A press ram hangs on a round rod and would turn. Two guides on the column's face, one on each side of a tongue on the ram, prevent it. We need 1,000 guides a year.

Measure y from the ram's centre plane, x out from the column's face, z from the bench. The tongue is 13.9 mm wide and should have 0.1 of play in all. It is 27.5 high; its underside travels from z 73.5 at rest to 43.5. Its straight sides run from x 1.5 to 9, then a root radius begins, and the ram's body starts at x 12.5. The column offers M5 threads at y ±14.5, z 67.5 and 101.5, and 4 mm dowels, standing 5 out, at z 56.5 and 112.5. A guard's sides are at y ±21.5. The thrust passes the guides by; they take only turning forces, sliding, with a weekly greasing.

Each guide is a bar 14 × 10 × 71. Its running side stands 7 from the centre plane, so the slot is 14 and the tongue has its 0.1. Ten thick covers the tongue's straight sides and stays 2.5 clear of the ram's body; a 1 mm chamfer in front keeps off the root radius.

It wears by sliding, so I use C45, harden the running side by induction and grind it square to the back. Chrome follows; the grinding allows for its layer, and the dowel holes are plugged in the bath, since 0.01 on their walls would shut out the dowels. The M5 heads are sunk in counterbores, set 0.5 away from the running side, which leaves 2.75 of metal there. A 0.5 radius in the counterbores' floors guards against cracks in hardening.

Dowels, not screws, fix the slot's width, in holes reamed to 4.02, 6 deep and 56 apart. Two shallow pockets, 0.5 deep, hold grease in the running face. The tongue covers them at rest and picks up grease on each stroke.

CAD program (build123d, mm):

```python
"""Ram guide. Lies on its back: x runs away from the ram, y along the stroke. The origin is the middle of the back, 14 from the ram's centre plane and 84.5 over the bench; the brief's x is z here."""

import math
from build123d import *

CLEAR = {3: 3.4, 4: 4.5, 5: 5.5, 6: 6.6, 8: 9}  # ISO 273 medium
COUNTERBORE = {4: (7.5, 4.4), 5: (9.5, 5.5), 6: (10.5, 6.5), 8: (14, 9)}  # diameter, depth
DOWEL_DEPTH = 9
DRILL_POINT = 118
REAM_STOCK = 0.2
REAM_RUN_OUT = 1
WAY_W = 14
GUIDE_W = 14
GUIDE_T = 10
GUIDE_H = 71
GUIDE_SCREW_Y = 14.5
GUIDE_PITCH = 34
GUIDE_CHAMFER = 1
GUIDE_Y = (WAY_W + GUIDE_W) / 2
GUIDE_SEAT_R = 0.5  # in the counterbores, against cracks in hardening
GREASE_R, GREASE_DEPTH, GREASE_PITCH = 5, 0.5, 8  # two pockets in the running face, which the ram's tongue covers at rest
GUIDE_DOWEL_DEPTH = 6
GUIDE_DOWEL_PITCH = 56
GUIDE_DOWEL_SLIP = 4.02
DOWN = (Align.CENTER, Align.CENTER, Align.MAX)
PX = (1, 0, 0)
PY = (0, 1, 0)
NZ = (0, 0, -1)


def facing(origin, way, across=None):
    """A place at origin whose z axis points along way and whose x axis along across."""
    return Plane(origin, x_dir=across or (PY if way[0] else PX), z_dir=way).location


def half_section(*points):
    """The half section of a round part, from (diameter, z) corners."""
    with BuildSketch(Plane.XZ) as section:
        Polygon(*[(d / 2, z) for d, z in points], align=None)
    return section.sketch


def drill(places, d, depth):
    """Flat-bottomed or through holes, against the z axis of each place."""
    with Locations(*places):
        Cylinder(d / 2, depth, align=DOWN, mode=Mode.SUBTRACT)


def blind_hole(places, d, depth, pilot=None, run_out=0):
    """Holes of d that end in the drill's point, or in that of a deeper pilot hole."""
    end = -depth - run_out
    point = (pilot or d) / 2 / math.tan(math.radians(DRILL_POINT / 2))
    step = [(pilot, -depth), (pilot, end)] if pilot else []
    section = half_section((0, 0), (d, 0), (d, -depth), *step, (0, end - point))
    tool = revolve(section, Axis.Z, mode=Mode.PRIVATE)
    with Locations(*places):
        add(tool, mode=Mode.SUBTRACT)


def ream_for_dowel(places, d, depth=DOWEL_DEPTH):
    blind_hole(places, d, depth, round(d) - REAM_STOCK, REAM_RUN_OUT)


def counterbore(places, d, depth):
    with Locations(*places):
        CounterBoreHole(CLEAR[d] / 2, COUNTERBORE[d][0] / 2, COUNTERBORE[d][1], depth)


with BuildPart() as guide:
    with BuildSketch():
        Rectangle(GUIDE_W, GUIDE_H)
    extrude(amount=GUIDE_T)
    chamfer(guide.edges().group_by(Axis.Z)[-1], GUIDE_CHAMFER)
    counterbore([(GUIDE_SCREW_Y - GUIDE_Y, k * GUIDE_PITCH / 2, GUIDE_T) for k in (-1, 1)], 5, GUIDE_T)
    fillet(guide.edges().filter_by(GeomType.CIRCLE).group_by(SortBy.RADIUS)[-1].group_by(Axis.Z)[0], GUIDE_SEAT_R)
    drill([(GREASE_DEPTH - GREASE_R - GUIDE_W / 2, k * GREASE_PITCH / 2, GUIDE_T) for k in (-1, 1)], 2 * GREASE_R, GUIDE_T)
    ream_for_dowel([facing((GUIDE_SCREW_Y - GUIDE_Y, k * GUIDE_DOWEL_PITCH / 2, 0), NZ) for k in (-1, 1)], GUIDE_DOWEL_SLIP, GUIDE_DOWEL_DEPTH)

result = guide.part
```
